This upper arm holds a camera drum's top pivot and drive. Heights start at the underside; x runs back from the swivel axis.

- Fork: seat, with its own seal, from x 22.3 to a wall at x 42.6; M3 at x 27.7 and 36, y ±10.4; 2 mm dowels at x 40.5, y ±19.5.
- Pivot: bearing 12 mm outside, 3.1 to 6.6 high; below it a 1.6 mm wide seal, 15.5 mm outside.
- Motor at x 31.7, y 4.2: 10 mm body from 1.0 high downward, M5 x 0.5 nose, two 8 x 2 bearings ending 7.45 high.
- Gears run from 7.6; idler pin 3 mm at x 19. A 2 mm stop pin swings ±123° from front at 8.9 mm radius, down to 6.05.
- Sensor: M1.6 at x 11.5, y ±7.6; 5 mm sleeve at x 31.8, y −5.3.
- Cover: from 5.75 high, sealed; M2.5 at x 1.7, 17.2 and 32.7, y ±18.

Room: 60 mm body. 200 N may press on the tip, x −21.8. Wet outside. 300 yearly.

The tip load has a lever of 21.8 + 22.3 = 44 mm to the fork's seat, so the arm sees 8.8 N m. A plate 43.6 mm wide and 5.75 thick then has about 37 MPa, well within 6061-T6. It is milled from solid and anodised black against sewage.

A raised pad brings the floor of the gear room to 7.45 mm. It gives the bearings their depth, centres the cover, and has the seal's groove round its foot. The pivot bearing enters from below and stops on a lip; the seal's groove is beneath it, so the bearing stays dry.

The motor's nose screws into a web between its own recess and the bearing seat above, which are bored on one axis to keep shaft and bearings in line. The stop pin runs in an arc 1.6 mm deep, whose ends are the stops.

One dowel has a round hole. The other has a slot of 2.03 x 2.6 mm that points at the first, so the arm is placed once and never forced.

CAD program (CadQuery, mm):

```python
"""Arm. The origin lies on the swivel axis, 12.75 below the underside, so z is the brief's height plus 12.75."""

from math import acos, cos, degrees, radians, sin, sqrt, tan
import cadquery as cq

BODY_R = 30
ARM_R = 21.8
GAP_Z = 12.75
SPLIT_Z = 18.5
ARM_BACK = 42.6
SEAM = 50.7
FACET_X, FACET_R = -17.5, 14
APEX, SLOPE, RUNOUT_R = 36.8, 41, 20
CLEAR = {1.6: 1.8, 2: 2.2, 2.5: 2.7, 3: 3.2}
LEAD_IN = 0.3
GLIDE_SLOT = 1.7
GLIDE_SQUEEZED = 1.32
LOOM_ROOM_R = 5.4
PIVOT_BEARING = (8, 12, 3.5)
PIVOT_BEARING_Z = 15.85
PIVOT_LAND_R = 5.95
PIVOT_FLOOR_Z = PIVOT_BEARING_Z + PIVOT_BEARING[2]
PIVOT_GLIDE = 0.5
PIVOT_GROOVE = (13.4, GLIDE_SLOT, PIVOT_LAND_R + PIVOT_GLIDE + GLIDE_SQUEEZED)
STOP_R, STOP_ANGLE, STOP_SLOT, STOP_DEPTH, STOP_PIN = 8.9, 123, 2.3, 1.6, (2, 4)  # in the dry gear room
ARM_MODULE = 0.4
DRUM_TEETH = 56
IDLER_TEETH = 39
DRIVE_TEETH = 28
IDLER_X, DRIVE_REACH, DRIVE_Y = ARM_MODULE * (DRUM_TEETH + IDLER_TEETH) / 2, ARM_MODULE * (IDLER_TEETH + DRIVE_TEETH) / 2, 4.2
DRIVE_AT = (IDLER_X + sqrt(DRIVE_REACH**2 - DRIVE_Y**2), DRIVE_Y)
PAD_Z = 20.2
IDLER_PIN_D = 3
MOTOR_D = 10
MOTOR_NOSE_D = 5
SWIVEL_MOTOR_Z = GAP_Z + 1
DRIVE_BEARING, DRIVE_RELIEF = (5, 8, 2), (6.6, 0.5)  # two of them take the tooth force off the motor's gearhead
DRIVE_SEAT_D, DRIVE_BEARING_Z = DRIVE_BEARING[1] + 0.02, PAD_Z - 2 * DRIVE_BEARING[2]
ARM_SCREWS = [(x, side * 10.4) for x in (27.7, 36) for side in (1, -1)]
ARM_SEAT_Z, ARM_SEAT_D = 15.6, 5.8
ARM_DOWELS, DOWEL_D, DOWEL_DEPTHS = [(40.5, 19.5), (40.5, -19.5)], 2, (4.3, 3.3)
DOWEL_SLOT = (2.6, DOWEL_D + 0.03)  # the first dowel places the arm; the second only clocks it, in a slot that points at the first
IDLER_DEPTH, POST_TAPPED = 5.5, 5.2
SENSOR_HOLE_AT = (31.8, -5.3)
SENSOR_HOLE_D = 5.1
SENSOR_POSTS = [(11.5, 7.6), (11.5, -7.6)]
CORD_SLOT = 1.5
CORD_DEPTH = 0.78
COVER_SCREWS = [(1.7 + 15.5 * k, side * 18) for k in range(3) for side in (1, -1)]
COVER_TAPPED = 4.9
CREASE_R = sqrt(BODY_R**2 - FACET_X**2)
FACET_TIP = (-ARM_R - 0.2, FACET_R - 0.2 * (CREASE_R - FACET_R) / (ARM_R + FACET_X))


def level(z):
    return cq.Workplane("XY", origin=(0, 0, z))


def drill(d, depth):
    """A drilled blind hole, down from the origin; it ends in the drill's point."""
    r = d / 2
    return (
        cq.Workplane("XZ")
        .polyline([(0, 0), (r, 0), (r, -depth), (0, -depth - 0.36 * r)])
        .close()
        .revolve(360, (0, 0, 0), (0, 1, 0))
    )


def drilled(z, places, d, depth):
    tool = drill(d, depth).val()
    return level(z).pushPoints(places).eachpoint(lambda loc: tool.moved(loc), useLocalCoordinates=True)


def slope_x(y):
    return APEX - (BODY_R - y) / tan(radians(SLOPE))


BEYOND = BODY_R + 2


def upper_arm_plan(z):
    """The arm from above: a round nose, flat sides, and the run-out into the shoulders."""
    back = ARM_BACK - 0.1
    run = RUNOUT_R * tan(radians(SLOPE) / 2)
    flat_x = slope_x(ARM_R) - run
    ramp_x = slope_x(ARM_R) + run * cos(radians(SLOPE))
    ramp_y = ARM_R + run * sin(radians(SLOPE))
    return (
        level(z)
        .moveTo(back, -BEYOND)
        .lineTo(back, BEYOND)
        .lineTo(slope_x(BEYOND), BEYOND)
        .lineTo(ramp_x, ramp_y)
        .tangentArcPoint((flat_x, ARM_R), relative=False)
        .lineTo(0, ARM_R)
        .threePointArc((-ARM_R, 0), (0, -ARM_R))
        .lineTo(flat_x, -ARM_R)
        .tangentArcPoint((ramp_x, -ramp_y), relative=False)
        .lineTo(slope_x(BEYOND), -BEYOND)
        .close()
    )


def pad_block(bottom, height, grown=0):
    """The raised floor of the gear room, which also centres the cover."""
    front, back, side = -12, 39.7, 14
    return (
        level(bottom)
        .center((front + back) / 2, 0)
        .rect(back - front + 2 * grown, 2 * (side + grown))
        .extrude(height)
        .edges("|Z and <X")
        .fillet(11.5 + grown)
        .edges("|Z and >X")
        .fillet(3.7 + grown)
    )


# The slice of the body that the upper arm is
half_nose = acos(CREASE_R / BODY_R) / 2
body = (
    cq.Workplane("XY")
    .moveTo(FACET_TIP[0], 0)
    .lineTo(*FACET_TIP)
    .lineTo(FACET_X, CREASE_R)
    .threePointArc((-BODY_R * sin(half_nose), BODY_R * cos(half_nose)), (0, BODY_R))
    .lineTo(SEAM, BODY_R)
    .lineTo(SEAM, 0)
    .close()
    .revolve(360, (0, 0, 0), (1, 0, 0))
)
arm = body.intersect(upper_arm_plan(GAP_Z).extrude(SPLIT_Z - GAP_Z))
arm = arm.cut(drilled(SPLIT_Z, COVER_SCREWS, 2.5, COVER_TAPPED))

# Floor of the gear room
arm = arm.union(pad_block(SPLIT_Z, PAD_Z - SPLIT_Z).faces(">Z").edges().chamfer(LEAD_IN))
cord_groove = pad_block(SPLIT_Z - CORD_DEPTH, CORD_DEPTH, 0.45 + CORD_SLOT).cut(
    pad_block(SPLIT_Z - CORD_DEPTH, CORD_DEPTH, 0.45)
)
arm = arm.cut(cord_groove)
arm = (
    arm.faces(">Z")
    .workplane(origin=(0, 0, PAD_Z))
    .pushPoints(ARM_SCREWS)
    .cboreHole(CLEAR[3], ARM_SEAT_D, PAD_Z - ARM_SEAT_Z)
    .pushPoints([SENSOR_HOLE_AT])
    .cskHole(SENSOR_HOLE_D, SENSOR_HOLE_D + 2 * LEAD_IN, 90)
)

reach = STOP_ANGLE - degrees((STOP_SLOT - STOP_PIN[0]) / 2 / STOP_R)
end_x, end_y = cos(radians(180 - reach)), sin(radians(180 - reach))
outer, inner = STOP_R + STOP_SLOT / 2, STOP_R - STOP_SLOT / 2
stop_slot = (
    level(PAD_Z)
    .moveTo(outer * end_x, outer * end_y)
    .threePointArc((-outer, 0), (outer * end_x, -outer * end_y))
    .tangentArcPoint((inner * end_x, -inner * end_y), relative=False)
    .threePointArc((-inner, 0), (inner * end_x, inner * end_y))
    .tangentArcPoint((outer * end_x, outer * end_y), relative=False)
    .close()
    .extrude(-STOP_DEPTH)
)
arm = arm.cut(stop_slot)
arm = arm.cut(drilled(PAD_Z, [(IDLER_X, 0)], IDLER_PIN_D, IDLER_DEPTH))
arm = arm.cut(drilled(PAD_Z, SENSOR_POSTS, 1.6, POST_TAPPED))

# Seats of the swivel motor and of its hub's bearings
arm = (
    arm.faces(">Z")
    .workplane(origin=(0, 0, PAD_Z))
    .pushPoints([DRIVE_AT])
    .cboreHole(MOTOR_NOSE_D, DRIVE_SEAT_D, PAD_Z - DRIVE_BEARING_Z)
)
arm = arm.cut(level(DRIVE_BEARING_Z).pushPoints([DRIVE_AT]).circle(DRIVE_RELIEF[0] / 2).extrude(-DRIVE_RELIEF[1]))
arm = arm.cut(level(GAP_Z).pushPoints([DRIVE_AT]).circle((MOTOR_D + 0.05) / 2).extrude(SWIVEL_MOTOR_Z - GAP_Z))

# Upper pivot
arm = arm.cut(level(GAP_Z).circle(LOOM_ROOM_R).extrude(PAD_Z - GAP_Z))
arm = arm.cut(level(GAP_Z).circle(PIVOT_BEARING[1] / 2).extrude(PIVOT_FLOOR_Z - GAP_Z))
arm = arm.cut(level(PIVOT_GROOVE[0]).circle(PIVOT_GROOVE[2]).extrude(PIVOT_GROOVE[1]))
arm = (
    arm.faces("<Z")
    .edges(cq.selectors.BoxSelector((-1, -1, GAP_Z - 1), (1, 1, GAP_Z + 1)))
    .chamfer(LEAD_IN)
)

# A hole and a slot for the dowels
arm = arm.cut(
    drill(DOWEL_D, DOWEL_DEPTHS[1])
    .rotate((0, 0, 0), (1, 0, 0), 180)
    .translate((*ARM_DOWELS[0], GAP_Z))
)
arm = arm.cut(level(GAP_Z).pushPoints([ARM_DOWELS[1]]).slot2D(*DOWEL_SLOT, 90).extrude(DOWEL_DEPTHS[1]))
arm = (
    arm.faces("<Z")
    .edges(cq.selectors.BoxSelector((38.5, -22, GAP_Z - 1), (42.2, 22, GAP_Z + 1)))
    .chamfer(LEAD_IN)
)

result = arm
```
